- Takes liquid from a hose to the strainer and spray tip of a crop-spraying drone, and holds the valve that stops dripping.
- Datum: the lower face of the holder that it screws up into.
- Holder: M10 x 1 thread, 13.6 mm deep; above that, from 16 to 24 mm, an 8.2 mm bore that grips the hose.
- Hose: 8 mm outside, 5 mm bore.
- Check valve: a cartridge 10 mm across and 11 mm long, with its own O-ring; it goes in from below.
- Strainer: 9 mm cup that reaches 3 mm up into the body, under a flat seal 16.8 mm across.
- Cap: M18 x 1; tight, its upper edge is 4 mm below the datum and the seal's face 16 mm below.
- 0.6 L/min at 0.35 MPa, water-based chemicals.
- Must be held by a spanner. 800 a year.

Hose, valve and strainer follow each other on one line, so the body is turned from 6061-T6 bar.

At the top a barb widens to 6 mm for the 5 mm hose and ends 24 mm above the shoulder, inside the holder's gripping bore. Below it is the M10 x 1 stem, with a relief so that the shoulder seats.

The head is threaded M18 x 1 down to the seal's face. Its 10 mm bore is 14 mm deep: 11 mm for the valve and 3 mm for the strainer's cup, which keeps the valve from dropping out. A sharp edge at the bore's mouth can cut the valve's O-ring on its way in. So the mouth has a smooth 15° lead-in, 1.5 mm long, which opens it to 10.8 mm and still leaves the flat seal 3 mm of face.

A 3.2 mm passage joins bore and barb. At 0.6 L/min the liquid runs at 1.2 m/s, so little pressure is lost.

Two flats, 15 mm apart and 3.5 mm high, lie between shoulder and cap. A spanner can hold the body there while either thread is turned, and 2.5 mm of wall remains over the valve.

The part in build123d (millimetres):

```python
"""Nozzle body. The datum, the holder's lower face, is at z = -15; the barb points up."""

from build123d import *

NOZZLE_NECK, NOZZLE_END, NOZZLE_THREAD, NOZZLE_FLATS = -15, -31, 18, (15, 3.5)  # M18 x 1; across the flats, and their height
STEM_THREAD = 10
STEM_RELIEF = NOZZLE_NECK + 1.6
STEM_TOP = -3.4
BARB_TIP = 9
VALVE_D, VALVE_L, VALVE_Z = 10, 11, NOZZLE_END + 3  # a 10 mm cartridge check valve stops the drip
VALVE_LEAD_IN = (0.4, 1.5)  # added radius and length: a smooth 15° cone that spares the valve's O-ring
DOWN = (Align.CENTER, Align.CENTER, Align.MAX)
SIDES = (1, -1)


def half_section(points):
    """The face that is revolved about Z, from (radius, z) corners."""
    return Face(Wire.make_polygon([(r, 0, z) for r, z in points]))


STEM_R = STEM_THREAD / 2
NOZZLE_BARB = [(2.5, BARB_TIP), (3, BARB_TIP - 4), (2.6, BARB_TIP - 4), (2.6, STEM_TOP)]
NOZZLE_STEM = [(STEM_R - 0.6, STEM_TOP), (STEM_R, STEM_TOP - 0.6), (STEM_R, STEM_RELIEF), (STEM_R - 0.7, STEM_RELIEF), (STEM_R - 0.7, NOZZLE_NECK)]
NOZZLE_HEAD = [(8.4, NOZZLE_NECK), (9, NOZZLE_NECK - 0.6), (9, NOZZLE_END + 0.6), (8.4, NOZZLE_END)]
NOZZLE_BORE = [(VALVE_D / 2 + VALVE_LEAD_IN[0], NOZZLE_END), (VALVE_D / 2, NOZZLE_END + VALVE_LEAD_IN[1]), (VALVE_D / 2, VALVE_Z + VALVE_L), (1.6, VALVE_Z + VALVE_L), (1.6, BARB_TIP)]

across_flats, height = NOZZLE_FLATS
with BuildPart() as body:
    revolve(half_section(NOZZLE_BARB + NOZZLE_STEM + NOZZLE_HEAD + NOZZLE_BORE), Axis.Z)
    with Locations(*[(0, side * (across_flats / 2 + 2), NOZZLE_NECK) for side in SIDES]):  # for a spanner
        Box(NOZZLE_THREAD, 4, height, align=DOWN, mode=Mode.SUBTRACT)

result = body.part
```
